Where a light tower's mast leaves its cover, a low collar surrounds the fixed tube, standing on a flat flange that is the datum for heights. The tube is 114.3 mm square, up to 0.8 mm over or under, with 6.35 mm corners. Two identical pieces make the collar. A 12 mm lock pin crosses the tube's middle at 46 mm; it bears on the tube's own walls, and a clip behind the far side keeps it in. One face of the collar also carries a bracket for the pin's handle, attached from 7 to 99 mm up and loaded only by hand. Outdoor use. The yearly need is 1,200 pieces.

A closed square collar would jam on a large tube and rattle on a small one. Two angles, each lying on two faces, fit either. They are laser cut from 3.04 mm S235 sheet and folded once, with legs of 117 mm. Each leg stops 0.5 mm short of the tube's corner, so the halves touch the tube before they meet. Only on the very smallest tubes do they meet first, which leaves a gap of up to 0.3 mm for the weld. The bend's 3.2 mm inner radius clears the tube's rounder corner.

The height of 99 mm gives the handle's bracket its full length of weld. The pin's hole is 18 mm, so the sleeve never carries the pin, and small errors in welding do no harm. Its flat outer face is what the clip stops against. The angles are welded to the tube and galvanised with it.

The part in FreeCAD (millimetres):

```python
"""Sleeve. One of two angles, each of which lies on two faces of the fixed tube.

It is drawn lying down: its height runs along y, from the flange at y = 0, and x = 0 is the tube's middle.
"""

import math

import FreeCAD as App
import Part
from FreeCAD import Vector

SHEET = 3.04
SHEET_R = 3.2
BASE_H = 545
TUBE = (114.3, 95.25, 76.2, 57.15, 38.1)
SLEEVE = TUBE[0] + 2 * SHEET
SLEEVE_H = 99
SLEEVE_GAP = 0.5
APRON_Z = BASE_H + 1
LOCK_Z, LOCK_D = 595, 18  # the pin's height above the ground, and its hole, which leaves 3 all round the pin

edge, bend = TUBE[0] / 2 - SLEEVE_GAP, TUBE[0] / 2 - SHEET_R
outer_r = SHEET_R + SHEET
top = SLEEVE / 2 + edge

p1 = Vector(-edge, 0, 0)
p2 = Vector(bend, 0, 0)
p3 = Vector(SLEEVE / 2, 0, outer_r)
p4 = Vector(SLEEVE / 2, 0, top)
p5 = Vector(TUBE[0] / 2, 0, top)
p6 = Vector(TUBE[0] / 2, 0, outer_r)
p7 = Vector(bend, 0, SHEET)
p8 = Vector(-edge, 0, SHEET)

# both arcs of the bend share one centre
centre = Vector(bend, 0, outer_r)
diagonal = Vector(math.sqrt(0.5), 0, -math.sqrt(0.5))

profile = Part.Wire([
    Part.LineSegment(p1, p2).toShape(),
    Part.Arc(p2, centre + diagonal * outer_r, p3).toShape(),
    Part.LineSegment(p3, p4).toShape(),
    Part.LineSegment(p4, p5).toShape(),
    Part.LineSegment(p5, p6).toShape(),
    Part.Arc(p6, centre + diagonal * SHEET_R, p7).toShape(),
    Part.LineSegment(p7, p8).toShape(),
    Part.LineSegment(p8, p1).toShape(),
])
angle = Part.Face(profile).extrude(Vector(0, SLEEVE_H, 0))
lock_hole = Part.makeCylinder(LOCK_D / 2, SHEET, Vector(0, LOCK_Z - APRON_Z - SHEET, 0))

result = angle.cut(lock_hole)
Part.show(result)
```
